Four of these stiffen the load deck of a delivery robot; 4,000 a year, all alike.

- Each lies lengthwise on a 4 mm steel deck plate, at 31 or 172 mm either side of the centre line. The plate rests on posts 333 mm apart lengthwise.
- A plastic cover and a 3 mm load plate lie on top. Four M4 screws go down through load plate, cover and this part into the deck plate, at 85 and 195 mm either side of the part's middle.
- Worst load: 785 N on one of them, midway between the posts.
- The two inner ones butt at the front against 25 mm square steel feet of a tall column, and help to hold them against 49 N m each.
- Room: 440 mm long, 25 mm high under the cover. Cables run between them.
- Must survive damp.

785 N in the middle of 333 mm gives 65 N m. A square tube of 25 x 25 x 2 mm carries that at 53 MPa, and the 49 N m from a column foot at about 40, or 49 where the front screw's holes weaken it. Solid bar of the same size would weigh 3.5 times as much for no need.

Tube also suits the screws. They clamp the load plate down on two upright walls, which don't fold as an open channel might. The 25 mm side matches the column's feet, so the inner tubes meet them face to face and can be welded there.

The tube is S235, which welds to the deck plate without trouble. It is sawn square to 432 mm and drilled right through at four places with 5.5 mm holes. Those are wide for M4, because the screws must still find the deck plate's threads after welding has moved things a little. Powder coating waits until the whole deck frame is welded.

The model, in CadQuery:

```python
"""Deck rib."""

import cadquery as cq

CLEAR = {3: 3.4, 4: 4.5, 5: 5.5, 6: 6.6, 8: 9}  # ISO 273, medium
RIB, RIB_WALL, RIB_L = 25, 2, 432
RIB_HOLES = (-195, -85, 85, 195)


def box_tube(side, wall, length):
    bore = side - 2 * wall
    inner = cq.Workplane("XY").box(bore, length, bore).edges("|Y").fillet(1)
    return (
        cq.Workplane("XY")
        .box(side, length, side)
        .edges("|Y")
        .fillet(wall + 1)
        .cut(inner)
    )


rib = (
    box_tube(RIB, RIB_WALL, RIB_L)
    .faces(">Z")
    .workplane(origin=(0, 0, RIB / 2))
    .pushPoints([(0, y) for y in RIB_HOLES])
    .hole(CLEAR[5], RIB + 1)
)

result = rib
```
